A robot vacuum's dust room is emptied through its roof. The lid also carries the filter. 50,000 a year.

Datum: robot's middle at the floor; x forward, y left, z up.

- Roof: top at z 68.5. Opening x -101.4 to -53.6, y -54 to 78.5; round it a seat 1.6 mm deep, x -103.1 to -52, y -56.2 to 82. A finger hollow lies beyond y 82, at x -86.5 to -68.5.
- Filter, from below: mesh and foam, 2.5 mm together, then a pack of 84 x 34 x 8 mm with a foam rim. It is changed from above, under a small lid 1.6 mm thick with a finger tab.
- Clean air leaves forward through a foam gasket on the room's front wall, face at about x -55.8, with a window at y ±38, z 55 to 62.
- Suction 1 kPa.
- Lifts straight up with about 5 N; no tools.
- The owner should see the dirt.

The owner wants to see in, and lifts the lid out often, so it is clear PC, injection moulded. A 1.6 mm plate lies flush in the seat, whose edge centres it with 0.2 mm of play all round. A rim 4 mm deep stiffens the plate; its walls stand 0.9 mm or more inside the opening.

The filter hangs in a well down to z 42, so dirty air rises through its floor. The floor is 2 mm thick with eight windows of 13 x 17 mm. The well starts 34.1 x 84.1 mm wide and narrows by its draft, which presses on the pack's foam rim. Above the pack, a 76 x 7 mm window in the front wall lets out clean air; it needs the mould's only slide.

The front wall squeezes the gasket, which seals and also holds the lid, so there is no latch. A 1.2 mm chamfer at the well's foot leads it past the foam. Suction helps: 1 kPa on the opening presses the lid down with 6 N. A 14 mm tab reaches 9 mm past the edge, over the finger hollow. A hollow in the plate gives access to the filter lid's tab.

The part in FreeCAD (millimetres):

```python
"""Dust lid."""

import math
import FreeCAD as App
import Part
from FreeCAD import Vector

WALL = 3
DRAFT = 0.6
TOP = 75
MOUTH_HALF = 40
TANK_X = -50
TANK_ROOF = 68.5
DIVIDER_X = -102  # rear wall of the dust room
LID_X0, LID_X1, LID_START, LID_END, LID_T = DIVIDER_X - 0.9, TANK_X - WALL + 0.8, -56, 81.8, 1.6  # edges of the plate, and its thickness
FILTER_X0, FILTER_X1, FILTER_HALF, FILTER_Z = -92.5, -54.5, 44, 42
FILTER_MIDDLE = (FILTER_X0 + FILTER_X1) / 2
WELL_BLEND = 0.7  # round the floor of the filter's well; the mesh lies within it
OUTLET_Z0, OUTLET_Z1 = 55, 62


def outline(x0, x1, y0, y1, z, r):
    """A rectangle at z with the corner radius r."""
    up = Vector(0, 0, 1)
    return Part.Wire([
        Part.makeLine(Vector(x0 + r, y0, z), Vector(x1 - r, y0, z)),
        Part.makeCircle(r, Vector(x1 - r, y0 + r, z), up, 270, 360),
        Part.makeLine(Vector(x1, y0 + r, z), Vector(x1, y1 - r, z)),
        Part.makeCircle(r, Vector(x1 - r, y1 - r, z), up, 0, 90),
        Part.makeLine(Vector(x1 - r, y1, z), Vector(x0 + r, y1, z)),
        Part.makeCircle(r, Vector(x0 + r, y1 - r, z), up, 90, 180),
        Part.makeLine(Vector(x0, y1 - r, z), Vector(x0, y0 + r, z)),
        Part.makeCircle(r, Vector(x0 + r, y0 + r, z), up, 180, 270),
    ])


def block(x0, x1, y0, y1, z0, z1, r, slope=DRAFT):
    """A rib, pad or pocket with its size at z0, drawn in by the draft (out, if it is negative)."""
    base = outline(x0, x1, y0, y1, z0, r)
    if not slope:
        return Part.Face(base).extrude(Vector(0, 0, z1 - z0))
    d = abs(z1 - z0) * math.tan(math.radians(slope))
    end = outline(x0 + d, x1 - d, y0 + d, y1 - d, z1, r - d)
    return Part.makeLoft([base, end] if z1 > z0 else [end, base], True, True)


def at_height(shape, z):
    return [e for e in shape.Edges if abs(e.CenterOfMass.z - z) < 0.001]


def rounded(shape, r, z):
    """The shape with a radius on each edge at the height z."""
    return shape.makeFillet(r, at_height(shape, z))


def filter_window():
    window = block(-MOUTH_HALF + 2, MOUTH_HALF - 2, OUTLET_Z0, OUTLET_Z1, FILTER_X1 - 2.6, FILTER_X1 + 5, 2, 0)
    return window.rotated(Vector(0, 0, 0), Vector(1, 1, 1), 120)  # x, y, z to y, z, x


def filter_room(more, z0, z1, slope=0):
    return block(FILTER_X0 + 2 - more, FILTER_X1 - 2 + more, 2 - FILTER_HALF - more, FILTER_HALF - 2 + more, z0, z1, 1.5 + more, slope)


def make_dust_lid():
    """Lifts off by its tab, with the filter in its well. The gasket's grip on the well keeps it on, with 5 N at the tab."""
    under, front = TANK_ROOF - LID_T, FILTER_X1 - 0.6

    def plate(x0, x1, y0, y1, r):
        return block(x0, x1, y0, y1, under, TANK_ROOF, r, 0)

    def rim(t, slope):
        return block(LID_X0 + 2.4 + t, front - t, LID_START + 2.9 + t, LID_END - 4.2 - t, under, under - 4 - t, 3 - t, slope)

    hollow = block(FILTER_MIDDLE - 9.6, FILTER_MIDDLE + 9.6, 0, FILTER_HALF + 21.6, under, under - 5, 3.6)  # under the tab of the filter's lid

    well = block(FILTER_X0, front, -FILTER_HALF, FILTER_HALF, under, FILTER_Z, 3)
    well = well.makeChamfer(1.2, at_height(well, FILTER_Z))  # leads it past the gasket
    # the rim is the front of the well down to its own edge
    well = well.cut(Part.makeBox(5, 2 * FILTER_HALF + 2, TOP - under + 4, Vector(front - 0.7, -FILTER_HALF - 1, under - 4)))

    skirt = rim(0, DRAFT).cut(rim(1.4, -DRAFT))
    skirt = skirt.fuse(well).removeSplitter()
    skirt = skirt.fuse(hollow).removeSplitter()

    lid = plate(LID_X0, LID_X1, LID_START, LID_END, 1)
    lid = lid.fuse(plate(FILTER_MIDDLE - 11, FILTER_MIDDLE + 3, LID_END - 5, LID_END + 9, 3)).removeSplitter()
    lid = lid.fuse(skirt).removeSplitter()
    # round the rim, the well and the hollow, where they meet the plate
    root = [e for e in at_height(lid, under)
            if LID_X0 + 2 < e.CenterOfMass.x < front + 0.1 and LID_START + 2 < e.CenterOfMass.y < LID_END - 4]
    lid = lid.makeFillet(LID_T / 2, root)

    lid = lid.cut(filter_room(0.6, under, TANK_ROOF))
    lid = lid.cut(rounded(filter_room(0.05, under, FILTER_Z + 2, DRAFT), WELL_BLEND, FILTER_Z + 2))
    pocket = block(FILTER_MIDDLE - 8, FILTER_MIDDLE + 8, FILTER_HALF, FILTER_HALF + 20, TANK_ROOF, under - 3.4, 2)
    lid = lid.cut(rounded(pocket, LID_T / 2, under - 3.4))
    lid = lid.cut(Part.makeBox(11, FILTER_HALF + 5, TOP - under, Vector(FILTER_MIDDLE - 5.5, 0, under)))

    holes = []
    for x in (FILTER_MIDDLE - 7.5, FILTER_MIDDLE + 7.5):
        for y in (-28.5, -9.5, 9.5, 28.5):
            holes.append(block(x - 6.5, x + 6.5, y - 8.5, y + 8.5, FILTER_Z, FILTER_Z + 2, 1.5, 0))
    lid = lid.cut(holes)
    lid = lid.cut(filter_window())
    return lid.removeSplitter()


result = make_dust_lid()
Part.show(result)
```
